A shaking incubator swings its table on a crank pin 12.5 mm off the spindle axis. This weight turns with the spindle and balances table and load.
- Balance wanted: 5 kg of table parts and 8.5 kg of load at 12.5 mm, so about 169 kg mm opposite the pin.
- Seat: a 54 mm shaft collar, with two M6 threads 12 mm from the axis on the side away from the pin, 14 mm either side of the centreline.
- Pin: its 26 mm shoulder rises through the weight.
- Height: 15 mm between the collar and the table hub, which passes over the screws.
- Radius: 220 mm is free round the axis.
- Speed: up to 400 rpm.
- Surroundings: chamber air at 65 °C, spilt culture, detergent and 70% ethanol.
- Quantity: 600 a year.

Only 15 mm of height is free, so the weight has to be a flat, dense plate. I take 12.7 mm stainless 304, which leaves 2.3 mm under the hub and needs no coating against spills. A laser cuts the outline.

Mass works best far out and close to the line opposite the pin. I therefore use a sector of 140° with a radius of 140 mm. At its edges, 70° off that line, a gram counts for only cos 70° = 0.34, so a wider sector would add weight for little balance. The moment is ⅔ × 140³ × sin 70° × 12.7 × 8.0e-6 = 175 kg mm, close to the 169 wanted.

At 400 rpm it pulls outward with 0.175 × 41.9² = 307 N. The plate closes round the pin's shoulder with 0.5 mm to spare, so if the screws ever slipped, the pin would catch it. Both screws are countersunk because the hub passes over them.

The part in CadQuery (millimetres):

```python
"""Counterweight. A sector opposite the crank pin."""

import math

import cadquery as cq

CLEAR = {3: 3.4, 4: 4.5, 5: 5.5, 6: 6.6, 8: 9}
SINKS = {4: 9, 6: 13.5}
THROW = 12.5
WEIGHT_R, WEIGHT_T, WEIGHT_ARC, WEIGHT_SCREWS = 140, 12.7, 140, [(-12, -14), (-12, 14)]  # balances the table with 8.5 kg on it
PIN_SHOULDER = 26

half_arc = math.radians(WEIGHT_ARC / 2)
tip = (-WEIGHT_R * math.cos(half_arc), -WEIGHT_R * math.sin(half_arc))

weight = (
    cq.Workplane("XY")
    .moveTo(*tip)
    .lineTo(THROW + 28, -20)
    .lineTo(THROW + 28, 20)
    .lineTo(tip[0], -tip[1])
    .threePointArc((-WEIGHT_R, 0), tip)
    .close()
    .extrude(WEIGHT_T)
    .edges("|Z")
    .fillet(10)
    .faces(">Z")
    .workplane(origin=(0, 0, 0))
    .pushPoints([(THROW, 0)])
    .hole(PIN_SHOULDER + 1)
    .faces(">Z")
    .workplane(origin=(0, 0, 0))
    .pushPoints(WEIGHT_SCREWS)
    .cskHole(CLEAR[6], SINKS[6], 90)
)

result = weight
```
